A drone's 8.8 kg battery slides forward down a 7.5° ramp and under two upright cross plates, and at each plate this part must hold the battery down and guide it in. The plate is 4 mm thick, stands vertical, so 7.5° off square to the battery's top, and its lower edge ends 8 mm above that top; between part and battery goes a self-adhesive foam pad, 60 x 36 mm and 5 mm thick, which should be squeezed by 1.5 mm. When the aircraft bounces at 3.5 g each part takes up to 190 N upward, at -20 to 55 °C; we need 200 a year.

The slot is tilted, the sole is bent, and 200 a year would not repay a mould, so I sinter the shoe in PA12.

It straddles the plate's edge. A slot 4.2 mm wide leaves 0.1 mm of glue on each face, leans by the ramp's 7.5°, and takes in nearly 10 mm of the plate's height. The upward load goes straight into the edge: 190 N on 40 x 4 mm is 1.2 MPa, so the glue only keeps the shoe in place.

The sole lies 3.5 mm above the battery, which is the 5 mm pad less its squeeze. It is flat for 28 mm, then rises 12 mm over the next 30 toward the rear, where the battery arrives. That lead-in presses the foam down gradually. At 40 mm the shoe is 2 mm wider than the pad on each side.

CAD program (OpenSCAD, mm):

```openscad
// Pack shoe. It straddles the lower edge of a cross plate, and leads the pack in under it. z = 0 is the pack's top.

$fn = 96;

BOND = 0.1;
PLY = 4;
SLEEVE_AT = [-62, 7.6];
PACK_ROOM = 8;
RAMP_SLOPE = 7.5;
RAMP_LIFT = 21.5;

// two padded shoes press the pack down: front, knee, end of the lead-in
SHOE_W = 40;
SHOE_YS = [-16, 12, 42];
SHOE_RISE = 12;
SHOE_PAD = 5;
SHOE_SQUEEZE = 1.5;

// The height at y of a plane that lies so far over the ramp.
function ramp_z(y, up = 0) =
    SLEEVE_AT[1] + (RAMP_LIFT + up) / cos(RAMP_SLOPE) + (y - SLEEVE_AT[0]) * tan(RAMP_SLOPE);

SHOE_Z = SHOE_PAD - SHOE_SQUEEZE;
SHOE_SOLE = [
    [SHOE_YS[0], SHOE_Z],
    [SHOE_YS[1], SHOE_Z],
    [SHOE_YS[2], SHOE_Z + SHOE_RISE]
];

module shoe() {
    front = SHOE_SOLE[0][0];
    end = SHOE_SOLE[2][0];
    lip = SHOE_SOLE[2][1];

    difference() {
        rotate([90, 0, 90])
            linear_extrude(height = SHOE_W, center = true)
                polygon(concat(SHOE_SOLE, [
                    [end, lip + 2.5],
                    [front / 2, lip + 2.5],
                    [front, SHOE_Z + 3]
                ]));

        rotate([-RAMP_SLOPE, 0, 0])
            translate([-(SHOE_W + 2) / 2, -(PLY + 2 * BOND) / 2, ramp_z(PLY / 2, PACK_ROOM) - ramp_z(0)])
                cube([SHOE_W + 2, PLY + 2 * BOND, 20]);
    }
}

shoe();
```
